Background: a 12-tooth stator carries one coil on each tooth, four in series per phase. Half of them run clockwise seen from the bore; this is that coil. Radii are from the motor's axis.

- The insulated tooth is 4.4 mm wide and 14.6 mm long, with edges rounded to 0.25 mm. Wire may lie between radius 15.7 mm and the slot bottom at 22.9 mm.
- The next tooth, 30° away, has an equal coil. A winding needle needs 1 mm between them.
- A sensor holder lies 2.5 mm beyond the tooth's rear end.
- Both wire ends leave at the rear, close to the slot bottom, where the links run.
- One turn gives 0.046 V peak at 1,000 rpm; four coils must give 6.5 to 7.5 V.
- Current is 4.4 A rms continuous, and 14.8 A for half a second.
- Needed: 30,000 a year.

The voltage window allows 36 to 40 turns per coil. I take 38, which gives 4 × 38 × 0.046 = 7.0 V.

The wire is 0.45 mm copper with 0.02 mm of enamel, wound directly on the tooth, since a finished coil could not pass the closed yoke or the shoe. The turns lie in four layers of 10, 10, 10 and 8. With an even number of layers, a wire that starts at the slot bottom also finishes there, so both ends meet the links.

Slots narrow toward the bore. The outer layer therefore starts about 2 mm further from the shoe than the first, which leaves 1.1 mm between neighbouring coils. The first layer lies tight on the tooth's flanks and ends for heat transfer. The wire steps along the tooth only at its corners, so the straight runs stay parallel. The end turns stand 2.0 mm high, 0.5 mm short of the sensor holder.

The part in CadQuery (millimetres):

```python
"""Coil CW."""

import math
import cadquery as cq

TOOTH_W = 4
SHOE_BACK = 15.5  # from the axis
SHEET, SHEETS = 0.35, 40
STACK = SHEET * SHEETS
END_COAT = 0.3
SLOT_COAT = 0.2
COAT_EDGE_R = 0.25
END = STACK / 2 + END_COAT  # the coated faces lie at z = +END and -END
COPPER_D, ENAMEL = 0.45, 0.02
WIRE_D = COPPER_D + 2 * ENAMEL
WIRE_PITCH, LAYER_PITCH = 0.55, 0.5
LAYERS = [(23, 0, 10), (0, 21, 10), (21, 2, 10), (7, 22, 8)]
TURN_BACK = 0.12  # room for the wire to climb at the end of a layer
TAIL = 0.4  # both ends stand so far behind the core
FIRST_PLACE = SHOE_BACK + SLOT_COAT + WIRE_D / 2 + TURN_BACK
FIRST_LAYER = TOOTH_W / 2 + SLOT_COAT + WIRE_D / 2
TURN_R = COAT_EDGE_R + WIRE_D / 2  # the first layer lies tight on the tooth's flanks, edges and ends


def coil_legs(hand=1):
    """Where the wire runs along the slots (x out along the tooth, y across it), in the order of winding."""
    legs = []
    for layer, (first, last, turns) in enumerate(LAYERS):
        way = 1 if last > first else -1
        for k in range(2 * turns):
            place = first + (last - first) * k / (2 * turns - 1)
            room = TURN_BACK * way * ((place == last) - (place == first))
            side = hand if len(legs) % 2 == 0 else -hand
            legs.append(cq.Vector(FIRST_PLACE + place * WIRE_PITCH / 2 + room, side * (FIRST_LAYER + layer * LAYER_PITCH), 0))
    return legs


def coil_runs(hand=1):
    """Start and end of each straight run of the wire, along a slot and across the tooth's end in turn."""
    # The wire advances along the tooth at its corners only
    legs = coil_legs(hand)
    points = [legs[0] + cq.Vector(0, 0, -END - TAIL)]
    for k, (leg, onward) in enumerate(zip(legs, legs[1:])):
        up, across = cq.Vector(0, 0, (-1) ** k), cq.Vector(0, math.copysign(1, onward.y), 0)
        first, second = (TURN_R + abs(side.y) - FIRST_LAYER for side in (leg, onward))
        top = up * (END - COAT_EDGE_R + second)
        x = leg.x if second > first else (leg.x + onward.x) / 2
        points += [leg + top - up * first, cq.Vector(x, leg.y, 0) + top + across * first,
                   cq.Vector(x, onward.y, 0) + top - across * second, onward + top - up * second]
    points.append(legs[-1] + cq.Vector(0, 0, -END - TAIL))
    return list(zip(points[0::2], points[1::2]))


def coil_corner(run, onward):
    """Two arcs from one straight run to the next, which lies square to it and a little further along the tooth."""
    way, next_way, step = (run[1] - run[0]).normalized(), (onward[1] - onward[0]).normalized(), onward[0] - run[1]
    radius = step.dot(way)
    reach = math.sqrt(2 * radius ** 2 + step.x ** 2 / 2) - radius
    middle = run[1] + (step + (way - next_way) * reach) * 0.5
    first = cq.Edge.makeTangentArc(run[1], way, middle)
    return first, cq.Edge.makeTangentArc(middle, first.tangentAt(1), onward[0])


def make_coil_cw():
    """One wire, turn by turn, on the tooth at three o'clock."""
    runs = coil_runs()
    edges = [cq.Edge.makeLine(*runs[0])]
    for run, onward in zip(runs, runs[1:]):
        edges += [*coil_corner(run, onward), cq.Edge.makeLine(*onward)]
    path = cq.Wire.assembleEdges(edges)
    return (
        cq.Workplane("XY", origin=runs[0][0].toTuple())
        .circle(WIRE_D / 2)
        .sweep(path, transition="transformed", clean=False)
    )


result = make_coil_cw()
```
